This small part keeps a drive pinion on its motor shaft. The shaft stands upright and stops 16 mm below the pinion's upper face. An M8 thread, 20 mm deep, runs down into its end.

The pinion's bore is 25 mm, with a keyway 8 mm wide that reaches 15.8 mm from the axis. Its teeth have a root diameter of 49.5 mm. A fixed sheet guard passes 7 mm above the pinion's face, so nothing may come near it.

Tightening puts up to 25 kN through the part, and that clamp also holds a bearing ring lower down. The slewing drive reverses all day, in grease and some damp. One per machine, 120 a year.

With 7 mm of height there is no room for a disc with an ordinary screw head on top. The part is therefore a disc 4 mm thick with a countersunk M8 screw that ends just below its surface, 3 mm clear of the guard.

An M8 countersink is about 4.5 mm deep, more than the disc. A pilot 4 mm long below the disc supplies the missing metal. The pilot is 24.8 mm across, so it also centres the part in the pinion's bore.

The disc is 38 mm across. That covers the keyway's end by 3.2 mm, so the key cannot work out upward, and stays inside the tooth roots. Pressure on the pinion's face is 25 kN / 643 mm² = 39 MPa, or a little more with the keyway taken off.

It is turned from C45 bar, drilled, countersunk and zinc plated.

The model, in CadQuery:

```python
"""End plate."""

import cadquery as cq

M6 = (6, 1)
M8 = (8, 1.25)
M10 = (10, 1.5)
M12 = (12, 1.75)
CLEAR = {M6: 6.6, M8: 9, M10: 11, M12: 13.5}  # ISO 273 medium
SINK = {M6: 13.6, M8: 18.1, M12: 27.1}  # for ISO 10642 heads
LEAD = 0.5  # lead-in chamfer
SHAFT_D = 25
END_PLATE_D, END_PLATE_T, END_PLATE_PILOT = 38, 4, 4


def section(points):
    """A turned piece's half section through (diameter, z), for revolving about Z."""
    return cq.Workplane("XZ").polyline([(d / 2, z) for d, z in points]).close()


pilot = SHAFT_D - 0.2
plate = (
    section([(0, -END_PLATE_PILOT), (pilot - 1, -END_PLATE_PILOT), (pilot, LEAD - END_PLATE_PILOT), (pilot, 0), (END_PLATE_D, 0),
             (END_PLATE_D, END_PLATE_T - LEAD), (END_PLATE_D - 1, END_PLATE_T), (0, END_PLATE_T)])
    .revolve(360, (0, 0, 0), (0, 1, 0))
    .faces(">Z")
    .workplane(origin=(0, 0, END_PLATE_T))
    .cskHole(CLEAR[M8], SINK[M8], 90)
)

result = plate
```
